- Covers the right drive wheel of a robot vacuum cleaner and carries its swing arm.
- Datum: the floor under the robot's centre.
- Tyre: 68 x 18 mm, centre 115 to the right, 34 up.
- Arm: swings on a 4 x 35 mm steel rod, 70 ahead, 24 up, its middle 119 to the right. It must stop with the wheel as given, and after dropping 22 degrees. Its gear case reaches 53 up over the axle and 55.9 up over the motor, and a 3 mm thick horn rises from it at 132 to the right, its rear edge 65.5 ahead.
- The arm's motor, 24.4 mm across, points inward, 49 ahead and 41 up.
- A spring pulls the horn with 13 N from a point 132 right, 16 behind, 63.5 up.
- A switch on two pegs, 8.3 apart, sits above the arm at 121.5 right, 49.9 ahead. A 3.4 mm finger on the horn works it: 73 ahead, 62.5 up, it reaches in to 119 right.
- Chassis floor at 19 up, open to tools from below; shell ceiling at 71.2.
- A wall sensor's socket, 44 to 51 up, sweeps in to 159.2 from the centre, 65 degrees right of ahead.
- One wheel may take the whole robot, 33 N. Hair and grit.
- 50,000 a year.

The rod, spring and both stops load one shell, so it is moulded in glass-filled nylon with 2 mm walls, open at the foot.

Most of the roof is at 57 mm, which leaves room above it for spring and switch. The tyre reaches 68 mm, so a round hood rises only over the tyre. It clears the tread by 1.1 mm. Its round wall is 1.5 mm thick, so it ends at 70.6 and leaves 0.6 mm under the ceiling. A 2 mm wall would end at 71.1, and that gap of 0.1 mm is less than such mouldings vary, so some hoods would press on the shell.

A rib under the roof meets the gear case at 53 mm and is the upper stop. The horn passes through a slot whose end stops the drop at 22 degrees. The inner wall is notched for the swinging motor, and the front outer corner is cut off, with a 1.2 mm wall, for the wall sensor. At the socket's height this wall stands 159.0 from the centre, only 0.2 mm clear of the socket's sweep. That too is less than such mouldings vary, so a hard bump could drive some sockets against it. Before the part is made, the corner must be moved 0.3 mm inward, its wall still 1.2 mm: that leaves 0.5 mm to the socket outside, and 0.5 mm to the arm's gear case inside. The model below doesn't have this change yet: its corner is still in the old place.

The rod's bores are 3.96 mm, a press fit. Pins on slides form them and the spring's eye. Three bosses at the foot take the screws, and two pegs on the roof place the switch.

The part in CadQuery (millimetres):

```python
"""Right wheel housing."""

import math
import cadquery as cq

WALL = 2.0  # wall of what is hidden
DRAFT = 1.0
RIB_DRAFT = 0.6
TOP_Z = 76.0
FLOOR_Z = 19.0  # upper face of the chassis floor
SLOT_ANGLE = 65.0
BIG, SMALL = 2.9, 2.2
PILOT = {BIG: 2.3, SMALL: 1.75}
BOSS = {BIG: 6.5, SMALL: 5.4}
WHEEL_R = 34.0
ARM_X = 125.5
ARM_PARTING = 6.5
ARM_R = (19.0, 14.6)
PIVOT_Y = -70.0
PIVOT_Z = 24.0
PIVOT_D = 4.0
DROP = 22.0
HORN_X, HORN_REAR_Y = ARM_X + ARM_PARTING, -65.5
FINGER = (-73.0, 62.5)
SPRING_EYE = (16.0, 63.5)
WELL_X, WELL_Y, NOSE, ROOF_Z, HOOD_R = (104.0, 146.0), (-65.3, 37.0), (134.0, -76.0), 57.0, 35.1
HOOD_WALL = 1.5  # the hood's round wall; it leaves 0.6 under the shell's ceiling
WELL_CORNER, CORNER_WALL = 157.6, 1.2  # from the robot's middle: the corner is cut off for the wall sensor's socket
HOUSING_SCREWS = [(122, 42.4), (151.6, 20), (118, -81.4)]
DROP_SWITCH, FINGER_X = (121.5, -49.9), 119.0  # it trips at 19.4 degrees; at the stop the plunger is 1.6 past the trip, and 0.9 from home
SWITCH_PITCH = 8.3
BENCH = 30.0  # how far a side opening's tool reaches out


def sin(angle):
    return math.sin(math.radians(angle))


def cos(angle):
    return math.cos(math.radians(angle))


def tan(angle):
    return math.tan(math.radians(angle))


def block(x0, x1, y0, y1, z0, z1, draft=DRAFT):
    """A rectangular block, widest at z0."""
    return (
        cq.Workplane("XY", origin=((x0 + x1) / 2, (y0 + y1) / 2, z0))
        .rect(x1 - x0, y1 - y0)
        .extrude(z1 - z0, taper=draft)
    )


def rod(d, at, x0, x1):
    """A cylinder along x, at (y, z)."""
    return cq.Workplane("YZ", origin=(x0, *at)).circle(d / 2).extrude(x1 - x0)


def switch_peg(z):
    return (
        cq.Workplane("XZ")
        .polyline([(0, z), (1.02, z), (1.02, z + 4.6), (0.7, z + 5), (0, z + 5)])
        .close()
        .revolve(360, (0, 0, 0), (0, 1, 0))
    )


def well_outline(more, corner_more):
    (x0, x1), (y0, y1), r, reach = WELL_X, WELL_Y, more + 1, WELL_CORNER + corner_more
    inner = (NOSE[0] + more, y0 - more)
    points = [
        (x0 - more, y1 + more),
        (x0 - more, NOSE[1] - more),
        (NOSE[0] + more, NOSE[1] - more),
        inner,
        ((reach + (y0 - more) * cos(SLOT_ANGLE)) / sin(SLOT_ANGLE), y0 - more),
        (x1 + more, ((x1 + more) * sin(SLOT_ANGLE) - reach) / cos(SLOT_ANGLE)),
        (x1 + more, y1 + more),
    ]
    return (
        cq.Sketch()
        .polygon(points + points[:1])
        .vertices(cq.selectors.NearestToPointSelector((*inner, 0)))
        .fillet(1)
        .reset()
        .vertices("<X or >Y or <Y")
        .fillet(r)
        .reset()
    )


def motor_notch():
    """The motor swings in this notch of the housing's inner wall."""
    return block(WELL_X[0] - 7, WELL_X[0] + 4, -65.1, -28.6, FLOOR_Z, ROOF_Z - 1.7, 3)


def housing_bores():
    """Holes along x: the arm's rod, and the spring's eye."""
    return [
        rod(PIVOT_D - 0.04, (PIVOT_Y, PIVOT_Z), WELL_X[0] - BENCH, WELL_X[0] + 1),
        rod(PIVOT_D - 0.04, (PIVOT_Y, PIVOT_Z), NOSE[0] - 1, WELL_X[1] + BENCH),
        rod(2.4, SPRING_EYE, HORN_X - 2, WELL_X[1] + BENCH),
    ]


def make_left_wheel_housing():
    lean, top = (ROOF_Z - FLOOR_Z) * tan(DRAFT), ROOF_Z + WALL
    floor = cq.Workplane("XY", origin=(0, 0, FLOOR_Z))

    def barrel(r, z):
        return rod(2 * r, (0, WHEEL_R), 90, 140).intersect(block(80, 150, -50, 50, z, TOP_Z, 0))

    def hood(more):
        return block(WELL_X[0] - lean - more, ARM_X + 0.7 + more, -45, 45, FLOOR_Z, TOP_Z)

    stop = PIVOT_Y + (HORN_REAR_Y - PIVOT_Y) / cos(DROP) + (top - PIVOT_Z) * tan(DROP)  # the horn meets the end of its slot

    housing = floor.placeSketch(well_outline(lean + WALL, lean + CORNER_WALL)).extrude(top - FLOOR_Z, taper=DRAFT)
    housing = housing.union(hood(WALL).intersect(barrel(HOOD_R + HOOD_WALL, top - 1)))

    bosses = floor.pushPoints(HOUSING_SCREWS).circle((BOSS[BIG] + 0.6) / 2).extrude(10.5, taper=DRAFT)
    pilots = floor.pushPoints(HOUSING_SCREWS).circle(PILOT[BIG] / 2).extrude(10.5, taper=RIB_DRAFT)
    housing = housing.union(bosses).cut(pilots)

    well = floor.placeSketch(well_outline(lean, lean)).extrude(ROOF_Z - FLOOR_Z, taper=DRAFT)
    housing = housing.cut(well)
    housing = housing.cut(hood(0).intersect(barrel(HOOD_R, ROOF_Z - 1)))
    housing = housing.cut(motor_notch())

    # the arm's upper stop
    x0, x1, y0, y1 = ARM_X + 1, WELL_X[1] + 1, 0.6, 2.4
    under_roof = cq.Plane(origin=((x0 + x1) / 2, (y0 + y1) / 2, ROOF_Z), xDir=(1, 0, 0), normal=(0, 0, -1))
    arm_stop = cq.Workplane(under_roof).rect(x1 - x0, y1 - y0).extrude(ROOF_Z - WHEEL_R - ARM_R[0], taper=2)
    housing = housing.union(arm_stop)

    slot = [
        (HORN_X + 1.9, NOSE[1] + 0.3),
        (HORN_X + 1.9, stop),
        (HORN_X - 1.9, stop),
        (HORN_X - 1.9, FINGER[0] + 2.4),
        (FINGER_X - 1, FINGER[0] + 2.4),
        (FINGER_X - 1, NOSE[1] + 0.3),
    ]
    housing = housing.cut(cq.Workplane("XY", origin=(0, 0, ROOF_Z)).polyline(slot).close().extrude(WALL))

    housing = housing.union(
        block(HORN_X - 1.3, HORN_X + 1.3, SPRING_EYE[0] - 3, WELL_Y[1] + 1, top, SPRING_EYE[1] + 3.2)
    )
    for s in (1, -1):
        housing = housing.union(
            switch_peg(top).translate((DROP_SWITCH[0] + s * SWITCH_PITCH / 2, DROP_SWITCH[1], 0))
        )
    for bore in housing_bores():
        housing = housing.cut(bore)
    return housing


result = make_left_wheel_housing().mirror("YZ")
```
